- One of two arms that hold a tilting underwater camera drum; this one is on the left.
- Datum: the tilt axis, on the arm's inner face.
- The drum, 140 across, turns 1 mm inside that face. Its pivot needs a seal 18 × 24 × 4 on the wet side, then a 6802 bearing (15 × 24 × 5). Leads enter through the pivot.
- A hollow block supports the arm from 75 to 182 aft, 58 up and down, with M4 threads at 88 and 168 aft, 49 above and below. Leads come out of it near 127 aft.
- A cover closes the outer face with those four screws and two more, 32 ahead. Both joints seal on cords.
- A knock of 250 N sideways; 15 m of water.
- 40 a year.

Seal and bearing together take 9 mm, so a plate of 10 holds both in one bore of 24 and keeps a 1 mm ledge behind the bearing. The hole of 21 beyond lets the leads reach the pivot. I mill it from 6061-T6, because bore and both sealing faces need machining anyway.

The arm stands out 149 from the block, 74 of it ahead of the tilt axis. A sideways 250 N at its front edge gives 37.3 N m at the block, and 116 × 10 of section holds it at 19 MPa.

A hole of 20 at 127 aft brings the leads over from the block. Four holes of 4.5 let the long screws through to the block. The two at the front are threaded M4 in the arm itself, since the block doesn't reach that far. Both faces stay flat where the cords run. The front lower edge hangs 11 deeper as a chin, and the front edge has a shallow slot.

CAD program (CadQuery, mm):

```python
"""Left fork arm. x runs aft, y up, and z outward from the inner face."""

import cadquery as cq

SIDES = (-1, 1)
CLEAR = {3: 3.4, 4: 4.5, 5: 5.5, 6: 6.6, 8: 9, 10: 11, 12: 13.5, 16: 17.5}
TIGHT = 0.008  # off the bore's diameter, where the bearing's outer ring is pressed home: N7
FORK_FRONT = -74
FORK_BACK = 182
FORK_H = 58
FORK_ARM = 10
FORK_SCREWS = (-32, 88, 168)
FORK_SCREW_Z = 49
FORK_CHIN = (14, 69)
ARM_SLOT = (40, 3, 2, 40)
TILT_SEAT = (24, 9)
BLOCK_MID = 127

FORK_HOLES = [(x, s * FORK_SCREW_Z) for x in FORK_SCREWS for s in SIDES]
FORK_OUTLINE = [(FORK_FRONT, -FORK_H, 22), (FORK_BACK, -FORK_H, 14), (FORK_BACK, FORK_H, 14), (FORK_FRONT, FORK_H, 22)]
ARM_OUTLINE = [(FORK_FRONT, -FORK_CHIN[1], 22), (FORK_CHIN[0], -FORK_CHIN[1], 4), (FORK_CHIN[0] + FORK_CHIN[1] - FORK_H, -FORK_H, 12), *FORK_OUTLINE[1:]]

long, wide, deep, cutter = ARM_SLOT

arm = cq.Workplane("XY").polyline([(x, y) for x, y, r in ARM_OUTLINE]).close().extrude(FORK_ARM)
for x, y, r in ARM_OUTLINE:
    arm = arm.edges(cq.selectors.NearestToPointSelector((x, y, FORK_ARM / 2))).fillet(r)

arm = (
    arm.faces("<Z").workplane(origin=(0, 0, 0))
    .cboreHole(TILT_SEAT[0] - 3, TILT_SEAT[0] - TIGHT, TILT_SEAT[1])
    .faces(">Z").workplane(origin=(0, 0, 0))
    .pushPoints([(BLOCK_MID, 0)]).hole(20)
    .faces(">Z").workplane(origin=(0, 0, 0))
    .pushPoints(FORK_HOLES[:2]).hole(4)
    .faces(">Z").workplane(origin=(0, 0, 0))
    .pushPoints(FORK_HOLES[2:]).hole(CLEAR[4])
)

slot = (
    cq.Workplane("XY")
    .workplane(offset=(FORK_ARM - wide) / 2)
    .center(FORK_FRONT + deep - cutter / 2, 0)
    .slot2D(long + cutter, cutter, 90)
    .extrude(wide)
)

result = arm.cut(slot)
```
